Design the outer side of a mower's left track frame. It forms a box with a flat inner plate 104 mm away.

y is rearward, z up from the ground.

- Three M12 roller bolts cross both plates at y -180, 55 and 290, z 84.
- The idler, 152 mm radius about y -479, z 184, can slide 49 mm rearward.
- Its tension screw lies at z 184. Spanners must reach the lock nut at y -60 and the head at y -17.
- An 8 mm web joins the plates at y 375. A tail plate laps this part's outside from y 365.
- Sprocket teeth begin at y 399.
- The upper track's guide horns hang down to z 310.

In a 3 g bump one roller may take 12 kN, half of it here. The hinge also twists the inner plate with 1.8 kN m, which this side must share. Mud, stones. 30 a year.

To share the twist, the two plates must act as a box, so this part brings its own roof. It is 6 mm S355, laser-cut, with the top folded over at 12 mm inside radius. The roof is 110 mm wide and meets the inner plate, where it is welded.

The roof's top is at z 295, 15 mm under the horns. It starts at y -300, which clears the idler's rim even when that is slid back. A small notch ahead of the fold separates it from the flat nose. The plate ends at y 385, giving the tail plate 20 mm of lap and the sprocket 14 mm of room.

At a roller bolt, 6 kN on 12 x 6 mm is 83 MPa of bearing pressure.

Three windows, 105 x 98 mm, lie above the rollers. The first lets spanners reach the tension screw and its nut. Each also takes out 0.5 kg.

CAD program (build123d, mm):

```python
"""Left frame outer."""

from math import acos, atan2, cos, degrees, radians, sin, tan
from build123d import *

CUT = Mode.SUBTRACT
CLEAR = {3: 3.4, 4: 4.5, 5: 5.5, 6: 6.6, 8: 9, 10: 11, 12: 13.5, 14: 15.5, 20: 22}
TRACK_IN = 152
TRACK_OUT = 184
ROLLER_D, ROLLER_PITCH, ROLLER_1 = 104, 235, -180
ROLLER_YS = [ROLLER_1 + k * ROLLER_PITCH for k in range(3)]
ROLLER_Z = TRACK_OUT - TRACK_IN + ROLLER_D / 2
FRAME_GAP, FRAME_T, FRAME_BEND = 104, 6, 12
FRAME_IN, FRAME_OUT = FRAME_GAP / 2, FRAME_GAP / 2 + FRAME_T
FRAME_TOP, FRAME_BOTTOM, FRAME_END, FRAME_ROOF = 295, 60, 385, -300
FRAME_NOSE = [(-424, FRAME_BOTTOM, 30), (-563, 121, 30), (-586, 167, 60), (-572, 245, 30), (-492, FRAME_TOP, 30)]
WINDOW_W, WINDOW_H, WINDOW_PITCH, WINDOW_MID = 105, 98, 148, (133, 199)


def toward(point, length, angle):
    return point[0] + length * cos(radians(angle)), point[1] + length * sin(radians(angle))


def heading(a, b):
    return degrees(atan2(b[1] - a[1], b[0] - a[0]))


def path(points, closed):
    """Lines through (u, v, radius) points, with a tangent arc at each corner that has a radius."""
    corners = []
    for k, (u, v, *radius) in enumerate(points):
        here = Vector(u, v)
        if not (radius and radius[0]) or not closed and k in (0, len(points) - 1):
            corners.append([here])
            continue
        back, on = [(Vector(*points[j % len(points)][:2]) - here).normalized() for j in (k - 1, k + 1)]
        half = acos(back.dot(on)) / 2
        run, rise = radius[0] / tan(half), radius[0] / sin(half) - radius[0]
        corners.append([here + back * run, here + (back + on).normalized() * rise, here + on * run])
    pairs = zip(corners, corners[1:] + corners[:1] * closed)
    lines = [Edge.make_line(a[-1], b[0]) for a, b in pairs if (a[-1] - b[0]).length > 1e-6]
    return lines + [Edge.make_three_point_arc(*c) for c in corners if len(c) == 3]


def upright(face):
    return face if face.normal_at().Z > 0 else -face


def outline(points, radius=0):
    """A face inside the points; a third number is that corner's own radius."""
    return upright(Face(Wire(path([p if len(p) == 3 else (*p, radius) for p in points], True))))


def shifted(points, by):
    """The same polyline, moved to the right of its direction."""
    ways = [heading(a, b) for a, b in zip(points, points[1:])]
    turns = [0, *[(b - a + 180) % 360 - 180 for a, b in zip(ways, ways[1:])], 0]
    return [(*toward(p, by / cos(radians(t / 2)), w + t / 2 - 90), t) for p, w, t in zip(points, ways[:1] + ways, turns)]


def folded(points, thickness, bend):
    """The section of a sheet that is folded along the points and lies to their right, with inside radius bend."""
    near = [(u, v, (bend + thickness * (turn < 0)) * bool(turn)) for u, v, turn in shifted(points, 0)]
    far = [(u, v, (bend + thickness * (turn > 0)) * bool(turn)) for u, v, turn in shifted(points, thickness)]
    return outline(near + far[::-1])


def holes(points, d):
    with Locations(*points):
        Circle(d / 2, mode=CUT)


def roller_holes():
    holes([(y, ROLLER_Z) for y in ROLLER_YS], CLEAR[12])


side = 1

crease = FRAME_TOP - FRAME_BEND - FRAME_T
relief = [(FRAME_ROOF - 8, FRAME_TOP, 3), (FRAME_ROOF - 8, crease - 8, 3), (FRAME_ROOF, crease - 8, 3), (FRAME_ROOF, crease)]
roof = [(side * FRAME_OUT, crease - 1), (side * FRAME_OUT, FRAME_TOP), (-side * FRAME_IN, FRAME_TOP)]
with BuildPart() as plate:
    with BuildSketch(Plane.YZ.offset(side * (FRAME_IN + FRAME_T / 2))):
        add(outline(FRAME_NOSE + relief + [(FRAME_END, crease), (FRAME_END, FRAME_BOTTOM)]))
        with Locations(WINDOW_MID), GridLocations(WINDOW_PITCH, 1, 3, 1):
            RectangleRounded(WINDOW_W, WINDOW_H, 8, mode=CUT)
        roller_holes()
    extrude(amount=FRAME_T / 2, both=True)
    extrude(Plane.XZ.offset(-FRAME_END) * folded(roof[::-side], FRAME_T, FRAME_BEND), FRAME_END - FRAME_ROOF)

result = plate.part
```
